The bent arms of a waiter robot hold its trays out in front. Their plastic shells should carry only themselves, so each arm needs a load-bearing core. Left and right: 400 a year.

Datum: the corner where the axes of the upright upper arm and the level forearm cross.
- Shoulder: an upright steel plate, 44 mm wide and 72 mm high, beside the upper arm, its middle 227 mm above the corner and its face 12.7 mm from the arm's axis.
- Wrist: two upright steel posts, 11.1 mm in diameter, 267 and 332 mm along the forearm, welded in.
- Load: 76 N down, about 320 mm along the forearm. This is half of 50 N on each of two trays, and half of the 52 N that the trays and their frame weigh.
- Shells: 64.8 mm inside at the arm, 28.4 mm high inside at the hand, which ends 400 mm out. The elbow shell follows a 50.8 mm bend.
- The forearm toes in by 7 degrees, opposite ways on the two sides.

One round steel tube can run from shoulder to wrist without a joint. Being round, it can be welded to the shoulder plate at any angle, so the same piece toes in to the left or to the right.

The load asks 76 N × 0.32 m = 24 N m at the elbow. S235 tube of 25.4 x 1.5 mm has a section modulus of 636 mm³, so the stress is 38 MPa. The diameter also leaves 1.5 mm above and below in the hand.

The bend has a centreline radius of 50.8 mm, twice the diameter, and stays in the middle of the elbow shell. The upper end stands 259 mm above the corner, which gives 68 mm along the shoulder plate for welding. The forearm ends at 348 mm, just past the front post.

Two 11.3 mm holes go right through for the posts. They lie on either side of the load, so the drilled part of the tube sees little bending.

The model, in FreeCAD:

```python
"""Arm core."""

import FreeCAD as App
import Part
from FreeCAD import Vector

ELBOW_Z = 881
BEND_R = 50.8
CORE_D, TUBE_WALL, CORE_TOP, CORE_REACH = 25.4, 1.5, 1140, 348  # steel cores
WRIST_POSTS = (267, 332)
POST_HOLE = 11.3


def drill(shape, points, diameter, depth=12):
    """Vertical holes centred on the given points."""
    holes = [
        Part.makeCylinder(diameter / 2, 2 * depth, point - Vector(0, 0, depth))
        for point in points
    ]
    return shape.cut(holes)


def bent_rod(radius):
    """Round rod down to the elbow, round the bend and out along -y."""
    centre = Vector(0, -BEND_R, BEND_R)
    axis = Vector(-1, 0, 0)
    circle = Part.makeCircle(radius, Vector(0, 0, BEND_R))
    disc = Part.Face(Part.Wire([circle]))

    upright = disc.extrude(Vector(0, 0, CORE_TOP - ELBOW_Z - BEND_R))
    bend = disc.revolve(centre, axis, 90)
    reach = disc.rotated(centre, axis, 90).extrude(Vector(0, BEND_R - CORE_REACH, 0))
    return upright.multiFuse([bend, reach]).removeSplitter()


core = bent_rod(CORE_D / 2).cut(bent_rod(CORE_D / 2 - TUBE_WALL))
core = drill(core, [Vector(0, -at, 0) for at in WRIST_POSTS], POST_HOLE, CORE_D)

result = core.removeSplitter()
Part.show(result)
```
